At one end of each gripper jaw something must stop the roller cage beside the jaw from wandering out. Design that piece; we need 4,000 a year.

Datum: the M2 screw that holds it, seen from the jaw's end, with "out" toward the housing wall. The jaw's end face reaches 1.6 mm out and 2.9 mm in from the screw, and 3.75 mm down. Above, a lip on the jaw overhangs the face by 0.5 mm, with its straight underside 4.1 mm up. The cage is a strip 1.7 to 2.3 mm out from the screw.

The housing wall is 2.4 mm out, its floor 3.95 mm down, and the gripper's centre plane 3.3 mm in; the piece travels with the jaw and may touch none of them. A collar 4.2 mm in diameter clamps it under the screw's head. The only load is the nudge of a light plastic cage. Indoor air, some grease.

A flat piece is enough: it only has to stand in the cage's way. I cut it by laser from 0.5 mm stainless 304 strip, which needs no plating and sits level with the jaw's lip.

It is 5.1 mm wide and 7.5 mm high, with corners of 0.6 mm radius and one 2.2 mm hole. The hole is off centre. Outward the plate reaches 2.1 mm, which covers 0.4 mm of the cage's edge and still clears the wall by 0.3 mm. Inward it reaches 3 mm, 0.3 mm short of the centre plane.

One screw alone would let it turn into the wall. Its straight top edge lies 0.1 mm under the jaw's lip, but that gap alone does not prevent it: the hole has 0.1 mm of play round the screw, and a plate that has dropped by this much meets the wall after about 6° of turn and the lip only after about 9°. So push the plate up against the lip and hold it there while the screw is tightened. It then sits square and the clamped screw holds it against the cage's nudge, so no second screw or pin is needed.

CAD program (FreeCAD, mm):

```python
"""End plate."""

import FreeCAD as App
import Part
from FreeCAD import Vector

M2_CLEAR = 2.2
CAM_Y = 3.3
PLATE_IN, PLATE_OUT, PLATE_T, PLATE_R = 0.3, 5.4, 0.5, 0.6
PLATE_BELOW, PLATE_ABOVE = 3.5, 4  # from its screw; held up against the jaw's lip while the screw is tightened, so that it sits square

plate = Part.makeBox(PLATE_OUT - PLATE_IN, PLATE_BELOW + PLATE_ABOVE, PLATE_T, Vector(CAM_Y - PLATE_OUT, -PLATE_BELOW, 0))
plate = plate.makeFillet(PLATE_R, [e for e in plate.Edges if e.BoundBox.ZLength > PLATE_T / 2])
plate = plate.cut(Part.makeCylinder(M2_CLEAR / 2, PLATE_T + 2, Vector(0, 0, -1)))

result = plate
Part.show(result)
```
